- Joins the lower edges of the two upright plates that form a rotor arm, so that they work as one box.
- The plates are 4 mm 7075, with inner faces 60 mm apart.
- Where it goes, their lower edge runs nearly straight for 239 mm between two corners.
- Peak motor torque of 42 N·m about the vertical pushes one plate and pulls the other with 656 N. Take all of that through this part.
- The propeller turns just under the arm, so nothing may stand below the plates' edge.
- Cables run between the plates above it and must stay free.
- Outdoors, with steady vibration.
- Eight a year are needed.

A channel does this with one stock section: its back bridges the 60 mm and its flanges lie flat on the plates. I use 6061-T6, 60 mm across the back, with 20 mm flanges and a 2 mm wall, sawn to 200 mm so that it ends short of both corners.

The back lies within 0.2 mm of the plates' lower edge and the flanges point up into the arm. Nothing reaches towards the propeller, and the space above stays open for cables.

Each flange has four 4.1 mm holes for 4 mm rivets, 50 mm apart and 25 mm from the ends. They lie 11 mm from the back, which leaves 9 mm to the flange's free edge. If all 656 N pass through one flange, each rivet carries 164 N, or 13 MPa in shear. Rivets also have no thread to shake loose, and this joint never has to be opened.

CAD program (build123d, mm):

```python
"""Bottom cap. X runs along the plates' lower edge from the end nearer the motor, Y up into the arm from the back's underside, Z across from midway between the plates."""

from build123d import *

FRAME_TOP = 25
RIVET_HOLE = 4.1
BOOM = (60, 60, 2.5)
BOOM_LOW = FRAME_TOP - BOOM[1]
CHEEK = [(76, 118, 4), (76, 152, 4), (172, 152, 8), (172, 236, 8), (395, 236, 30), (690, 45, 60), (740, FRAME_TOP - 0.5, 100), (913, FRAME_TOP - 0.5, 6), (913, BOOM_LOW, 6),
         (632, BOOM_LOW, 6), (632, 10, 30), (560, 10, 200), (330, 75, 200), (122, 75, 6), (122, 118, 5)]
CAP, RIVET_PITCH, RIVET_EDGE = (20, BOOM[0], 2), 50, 11  # channels that close the arm to a box: flange, back, wall
CAPS = {"Top cap": (CHEEK[5], CHEEK[4], 60, 5), "Bottom cap": (CHEEK[12], CHEEK[11], 20, 4)}  # the cheek's edge from corner to corner, set-back, rivets a side


def disc(d, z0, z1, at=((0, 0),), mode=Mode.ADD):
    with Locations(*[(x, y, (z0 + z1) / 2) for x, y in at]):
        Cylinder(d / 2, abs(z1 - z0), mode=mode)


def bore(d, z0, z1, at=((0, 0),)):
    disc(d, z0, z1, at, Mode.SUBTRACT)


CAP_HOLES = {name: [(RIVET_PITCH * (k + 0.5), RIVET_EDGE) for k in range(count)] for name, (*_, count) in CAPS.items()}
name = "Bottom cap"

flange, back, wall = CAP
with BuildPart() as channel:
    with BuildSketch(Plane.YZ):
        Rectangle(flange, back, align=(Align.MIN, Align.CENTER))
        with Locations((wall, 0)):
            Rectangle(flange, back - 2 * wall, align=(Align.MIN, Align.CENTER), mode=Mode.SUBTRACT)
    extrude(amount=RIVET_PITCH * len(CAP_HOLES[name]))
    bore(RIVET_HOLE, -back, back, CAP_HOLES[name])

result = channel.part
```
